In our gear hobber a short shaft joins the driven feed change gear to a dog clutch. During rapid traverse the clutch is out: this shaft stands still while the clutch's other half spins at 1,730 rpm in line with it.

From the change gear's inner face, going inward:
- −28 to 0: the gear, ISO 14 bore 6 × 26 × 30, flank-centred, then a 4 mm washer and a 12 mm high M24 × 1.5 nut
- 10 to 17: lip seal, 35 mm
- 28 to 45: bearing 6207, 35 mm bore
- 244 to 264: stop collar, 40 mm bore
- 264 to 324: sliding clutch spool, 40 mm bore, 12 mm stroke, on a 12 × 8 × 56 key centred at 296
- 332 to 346: bearing 6204 (20 × 47 × 14), inside the spinning half, whose 47 mm recess opens at 324

Torque is under 10 N m. Thirty a year.

Only one bearing sits in the case wall, so the inner end has to be carried by the clutch half it drives. A 20 mm nose, 14 mm long, enters that half's ball bearing. The two stay in line, and the bearing takes the 1,730 rpm difference when the clutch is out.

Behind the nose a short 26 mm step meets the bearing's inner ring alone. The 40 mm seat starts at 330, just inside the 47 mm recess, and runs back to 45. Collar and spool share this one diameter, and its end is the wall bearing's shoulder. The 56 mm key seat keeps the spool driven over its full stroke.

At the outer end are a 35 mm journal for bearing and seal, six milled ribs for the gear with a 3 mm run-out groove, and the M24 thread.

At 10 N m C45 is ample. It is turned between centres, milled, and ground on its seats; length is 392 mm.

The part in build123d (millimetres):

```python
"""Feed gear shaft. Carries the driven change gear and the take-off clutch's spool; its nose runs in the feed shaft's dog hub.
z runs inward, and the change gear's inner face is at z = -705."""

import math
from build123d import *

DRIVE_Y = -435  # plane of the main, vertical and index shafts and of both large worms
INDEX_Z = 400
TABLE_TURN = -15
CROSS_X = -2070
CRANK_X = -1845
FEED_Y, FEED_Z, TAKEOFF_Z = -10, 700, 500  # feed shafts
INFEED_Y, INFEED_Z = -130, 600
UPRIGHT_X, UPRIGHT_Y = -835, 90
CASE_X = (-2480, -1715)
FACE_X = CASE_X[1]
WALL = 25
END_WALL = -2400
ARBOR_D = 31.75
INDEX_WHEEL, INDEX_WORM = (8, 100, 70, 800), (1, 70)  # normal module, teeth, face, working diameter; starts, pitch diameter
FEED_WHEEL, FEED_WORM = (4, 32, 28, 128), (1, 72)
BEVELS = (5, 18, 36)
SPEED_GEARS = (54, 46)
GEAR_W, GEAR_GAP = 28, 20
SHAFT_D = 40
JOURNAL_D = 35
STUB_D = 30
STUB_THREAD = 24
STUB_THREAD_L = 15
WHEEL_SEAT = (60.08, FEED_WHEEL[2] / 2)  # a feed worm wheel is shrunk on it
STUB_SPLINE = (6, 26, 30, 6)
KEYS = {28: (8, 7, 4, 3.3), 30: (8, 7, 4, 3.3), 38: (10, 8, 5, 3.3), 40: (12, 8, 5, 3.3), 60: (18, 11, 7, 4.4), 70: (20, 12, 7.5, 4.9),
        ARBOR_D: (6.35, 6.35, 3.5, 3.1), WHEEL_SEAT[0]: (10, 8, 5, 3.3)}  # DIN 6885: wide, high, deep in shaft and in hub
BALL_BEARINGS = {6204: (20, 47, 14), 6207: (35, 72, 17), 6210: (50, 90, 20)}
SHORT_SLEEVE, LONG_SLEEVE = 26, 190
PILOT_Z = 4
SLIP = 0.02
HUB_SEAT, STUB_SEAT = SHAFT_D - SLIP, STUB_D - SLIP
X, Y, Z = Vector(1, 0, 0), Vector(0, 1, 0), Vector(0, 0, 1)
CUT = Mode.SUBTRACT


def frame(at=(0, 0, 0), way=Z, across=None):
    """A place at a point, with its z along way."""
    way = Vector(way)
    return Plane(origin=at, z_dir=way, x_dir=across or (Y if abs(way.X) > 0.9 else X - way * way.X)).location


def barrel(axis, centres, d, ends, mode=Mode.ADD):
    """Round bosses or bores along an axis; a centre is (y, z), (x, z) or (x, y)."""
    a, b = sorted(ends)
    spots = [{"x": (a, u, v), "y": (u, a, v), "z": (u, v, a)}[axis] for u, v in (centres if isinstance(centres, list) else [centres])]
    add([Solid.make_cylinder(d / 2, b - a, Plane(frame(p, {"x": X, "y": Y, "z": Z}[axis]))) for p in spots], mode=mode)


def outline(corners, plane=Plane.XY):
    """A sketch through corners (u, v) or (u, v, radius)."""
    with BuildSketch(plane) as sketch:
        turn = sum(p[0] * q[1] - q[0] * p[1] for p, q in zip(corners, corners[1:] + corners[:1]))
        Polygon(*[c[:2] for c in (corners if turn > 0 else corners[::-1])], align=None)
        for u, v, r in (c for c in corners if len(c) == 3):
            fillet(sketch.vertices().sort_by_distance((u, v, 0))[0], r)
    return sketch.sketch


def turned(profile, place=Location(), mode=Mode.ADD):
    """A profile (radius, z), revolved about the z of a place."""
    add(revolve(outline(profile, Plane.XZ), Axis.Z, mode=Mode.PRIVATE).moved(place), mode=mode)


def stepped(start, steps, bore=0, place=Location(), mode=Mode.ADD, edge=1, lead=0):
    """Diameters (d, up to z) from start on, with a chamfer at both ends and a lead-in at each shoulder."""
    edge, points = edge if mode == Mode.ADD else 0, []
    for k, (d, end) in enumerate(steps):
        begin = steps[k - 1][1] if k else start
        first = edge if k == 0 else lead * (steps[k - 1][0] < d)
        last = edge if k == len(steps) - 1 else lead * (steps[k + 1][0] < d)
        points += [(d / 2 - first, begin), (d / 2, begin + first), (d / 2, end - last), (d / 2 - last, end)]
    turned(list(dict.fromkeys([(bore / 2, start), *points, (bore / 2, steps[-1][1])])), place, mode)


def key_seat(d, z, long, side=1):
    wide, high, deep, _ = KEYS[d]
    with BuildSketch(Plane.YZ.offset(side * (d / 2 - deep))) as seat:
        with Locations((0, z)):
            SlotOverall(long, wide, rotation=90)
    extrude(seat.sketch, side * high, mode=CUT)


def splines(size, ends, play=0, mode=Mode.ADD, edge=0):
    ribs, root, outside, wide = size
    with BuildSketch(Plane.XY.offset(ends[0])) as section:
        with PolarLocations(outside / 2, ribs):
            Rectangle(outside / 2, wide + play)
        Circle(outside / 2 + 4 * play, mode=Mode.INTERSECT)
        Circle((root + play) / 2)
        if edge:
            chamfer(section.edges().filter_by(GeomType.LINE).vertices().sort_by_distance((0, 0, 0))[-2 * ribs:], edge)
    extrude(section.sketch, ends[1] - ends[0], mode=mode)


class Shaft:
    """A line of rotation along x, y or z, with its own z = 0 at origin."""

    def __init__(self, origin, way, spin=0, carrier=Location()):
        self.start, self.sign = sum(a * abs(b) for a, b in zip(origin, way)), sum(way)
        self.place = carrier * frame(origin, way) * Rot(0, 0, spin)
        self.ratio = 1

    def z(self, coordinate):
        return (coordinate - self.start) * self.sign

    def at(self, coordinate, facing=1):
        """The place of a piece on the shaft, with its z toward rising (1) or falling (-1) coordinates."""
        return self.place * Pos(0, 0, self.z(coordinate)) * Rot(0 if facing == self.sign else 180, 0, 0)

    def steps(self, start, steps, bore=0):
        stepped(self.z(start), [(d, self.z(c)) for d, c in steps], bore, lead=0.5)

    def tooth(self, teeth, point, worm):
        """Which tooth stands at a point, and the way that the teeth pass there."""
        plane = Plane(self.place)
        local = plane.to_local_coords(Vector(point))
        return math.atan2(local.Y, local.X) / math.tau * teeth, -plane.z_dir if worm else plane.z_dir.cross(Vector(point) - plane.origin)

    def meshed(self, teeth, mate, mate_teeth, point):
        """Turned so that a gap meets the mate's tooth at the pitch point; under six teeth are a worm's starts."""
        (own, way), (other, mate_way) = self.tooth(teeth, point, teeth < 6), mate.tooth(mate_teeth, point, mate_teeth < 6)
        sense = math.copysign(1, way.dot(mate_way))
        self.place *= Rot(0, 0, ((own - sense * other) % 1 - 0.5) * 360 / teeth)
        self.ratio = sense * mate_teeth / teeth  # its turns for one of the mate
        return self


WORM_R = FEED_WORM[1] / 2
FEED_GEARS_X = END_WALL - GEAR_GAP
TABLE = Shaft((0, 0, 0), Z, TABLE_TURN)
INDEX = Shaft((0, DRIVE_Y, INDEX_Z), X).meshed(INDEX_WORM[0], TABLE, INDEX_WHEEL[1], (0, DRIVE_Y + INDEX_WORM[1] / 2, INDEX_Z))
DRIVEN = Shaft((CROSS_X, 0, INDEX_Z), Y).meshed(BEVELS[1], INDEX, BEVELS[2], (CROSS_X + BEVELS[0] * BEVELS[1] / 2, DRIVE_Y + BEVELS[0] * BEVELS[2] / 2, INDEX_Z))
TAKEOFF = Shaft((CROSS_X, FEED_Y, TAKEOFF_Z), X).meshed(FEED_WHEEL[1], DRIVEN, FEED_WORM[0], (CROSS_X, FEED_Y, INDEX_Z + WORM_R))
FEED = Shaft((FACE_X, FEED_Y, FEED_Z), X).meshed(SPEED_GEARS[0], TAKEOFF, SPEED_GEARS[1], (END_WALL, FEED_Y, (FEED_Z + TAKEOFF_Z) / 2))
CRANK = Shaft((CRANK_X, 0, INFEED_Z), Y).meshed(FEED_WHEEL[1], FEED, FEED_WORM[0], (CRANK_X, FEED_Y, FEED_Z - WORM_R))
UPRIGHT = Shaft((UPRIGHT_X, UPRIGHT_Y, FEED_Z), Z).meshed(FEED_WHEEL[1], FEED, FEED_WORM[0], (UPRIGHT_X, FEED_Y + WORM_R, FEED_Z))


class Places:
    """The copies of one piece, each under the name of where it works."""

    def __init__(self, name, **places):
        self.name, self.at = name, places

    def __iter__(self):
        return iter(self.at.values())

    def __call__(self, where, part=""):
        return f"{self.name}{part}-{list(self.at).index(where) + 1}"


CLUTCHES = Places("Clutch", takeoff=FEED.at(CROSS_X, -1), infeed=CRANK.at(FEED_Y), vertical=UPRIGHT.at(FEED_Z))  # the first lies behind the feed change gears, which stand still in rapid traverse
SLEEVES = {"takeoff": SHORT_SLEEVE, "infeed": SHORT_SLEEVE, "vertical": LONG_SLEEVE}
CRANK_KEY = INFEED_Y - 74
SPOOL_KEYS = Places("Feather key", **{k: p * Pos(0, 0, SLEEVES[k] + 28.1) for k, p in CLUTCHES.at.items()}, crank=CRANK.at(CRANK_KEY))


def spline_stub(shoulder, s, set_back=0):
    """Cuts a change gear's seat down to its ribs, which centre the gear by their flanks; the cutter runs out in a groove at the shoulder."""
    ends, (ribs, root, *rest) = sorted((shoulder - s * set_back, shoulder + s * GEAR_W)), STUB_SPLINE
    with BuildPart(mode=Mode.PRIVATE) as waste:
        barrel("z", (0, 0), STUB_D + 2, ends)
        splines((ribs, root - 1.2, *rest), sorted((shoulder + s * 3, shoulder + s * GEAR_W)), mode=CUT)
        barrel("z", (0, 0), root - 1.4, ends, CUT)
    add(waste.part, mode=CUT)


def stub_before(face):
    """Start and steps of a change gear's seat whose shoulder is at face and whose thread and relief lie before it."""
    return face - GEAR_W - 3 - STUB_THREAD_L, [(STUB_THREAD, face - GEAR_W - 3), (STUB_THREAD - 2.3, face - GEAR_W + 1), (STUB_SEAT, face)]


(start, stub), (nose, _, wide), end = stub_before(FEED_GEARS_X), BALL_BEARINGS[6204], CROSS_X - PILOT_Z
with BuildPart() as shaft:
    FEED.steps(start, [*stub, (JOURNAL_D, END_WALL + WALL), (HUB_SEAT, end - wide - 2), (nose + 6, end - wide), (nose, end)])
    spline_stub(FEED.z(FEED_GEARS_X), -1)
    key_seat(SHAFT_D, FEED.z(SPOOL_KEYS.at["takeoff"].position.X), 56)

result = shaft.part
```
